There is a gap at the top front of our flail head, between the 4 mm steel shell and the flap's hinge bar, where stones could fly out at up to 47 m/s. Close it.

Datum is the shell's front edge, forward positive, at the middle of the machine and on the shell's top face. The hinge bar is 20 mm across, with its axis 30 ahead and level with that face. The flap turns on it with four eyes, 17.5 in radius and 8 thick, at 230 and 680 to each side. The side plates' inner faces are at 685. The shell has six M8 threads 20 behind its edge, at 125, 375 and 625 to each side.

When the flap stands open, its lower edge is 6 above the shell's top face, 16 ahead of the datum. 150 a year.

A flat strip on top of the shell bridges the gap. It has to stop the same stones as the shell, so it has the same 4 mm thickness, in S355, which leaves 2 under the open flap's edge. The laser cuts it complete, with no bend.

It reaches from 40 behind the shell's edge to 19 ahead, which leaves 1 mm to the hinge bar. Only those 19 mm overhang; the rest lies on the shell, with six 9 mm holes over the threads. Bolted on, it can be replaced once stones have battered it.

Where the flap's eyes swing, the front edge has notches 11 wide and 8 deep, which give each eye 1.5 clear all round. The outer two run out through the ends. The strip is 1368 long, so it drops in between the side plates with 1 at each end.

CAD program (build123d, mm):

```python
"""Hinge strip. x runs forward, with the shell's front edge at x = 1362; y = 0 is the middle of the machine, z = 0 the shell's top face."""

import math
from build123d import *

SIDES = RIGHT, LEFT = (-1, 1)
CLEAR = {4: 4.5, 5: 5.5, 6: 6.6, 8: 9, 10: 11, 12: 13.5, 16: 17.5, 24: 26}  # ISO 273, medium
HEAD_IN = 685
SHELL_T = 4
FLAP_PIVOT = (1392, 480)
BAR_D = 20
RIB_T = 8
FLAP_Y, FLAP_RIBS = HEAD_IN - 1 - RIB_T, (-230, 230)
HINGE_STRIP_X, HINGE_STRIP_BOLT_X, RIB_EYE_R = (1322, FLAP_PIVOT[0] - BAR_D / 2 - 1), 1342, 17.5  # the strip closes the shell up to the hinge bar
STRIP_BOLTS = range(-625, 626, 250)


def polygon(points, radii):
    """A flat face through the points, each corner rounded by its radius."""
    corners = []
    for k, (p, r) in enumerate(zip(points, radii)):
        u, v = (points[k - 1] - p).normalized(), (points[(k + 1) % len(points)] - p).normalized()
        half = math.radians(u.get_angle(v)) / 2
        corners.append((p + u * r / math.tan(half), p + (u + v).normalized() * (r / math.sin(half) - r), p + v * r / math.tan(half)) if r else (p,))
    edges = []
    for corner, following in zip(corners, corners[1:] + corners[:1]):
        edges += [Edge.make_three_point_arc(*corner)] if len(corner) > 1 else []
        edges.append(Edge.make_line(corner[-1], following[0]))
    return Face(Wire(edges))


def profile(corners):
    """A face from corners (x, y) or (x, y, radius)."""
    face = polygon([Vector(c[0], c[1]) for c in corners], [c[2] if len(c) > 2 else 0 for c in corners])
    return face if face.normal_at().Z > 0 else -face


def outline(*corners, mode=Mode.ADD):
    add(profile(corners), mode=mode)


def holes(d, *places):
    with Locations(*places):
        Circle(d / 2, mode=Mode.SUBTRACT)


(rear, front), half = HINGE_STRIP_X, HEAD_IN - 1
with BuildPart() as strip:
    with BuildSketch():
        outline((rear, -half, 4), (front, -half), (front, half), (rear, half, 4))
        with Locations(*[(FLAP_PIVOT[0], y) for y in (*FLAP_RIBS, *[s * (FLAP_Y + RIB_T / 2) for s in SIDES])]):
            Rectangle(2 * RIB_EYE_R + 3, RIB_T + 3, mode=Mode.SUBTRACT)
        holes(CLEAR[8], *[(HINGE_STRIP_BOLT_X, y) for y in STRIP_BOLTS])
    extrude(amount=SHELL_T)

result = strip.part
```
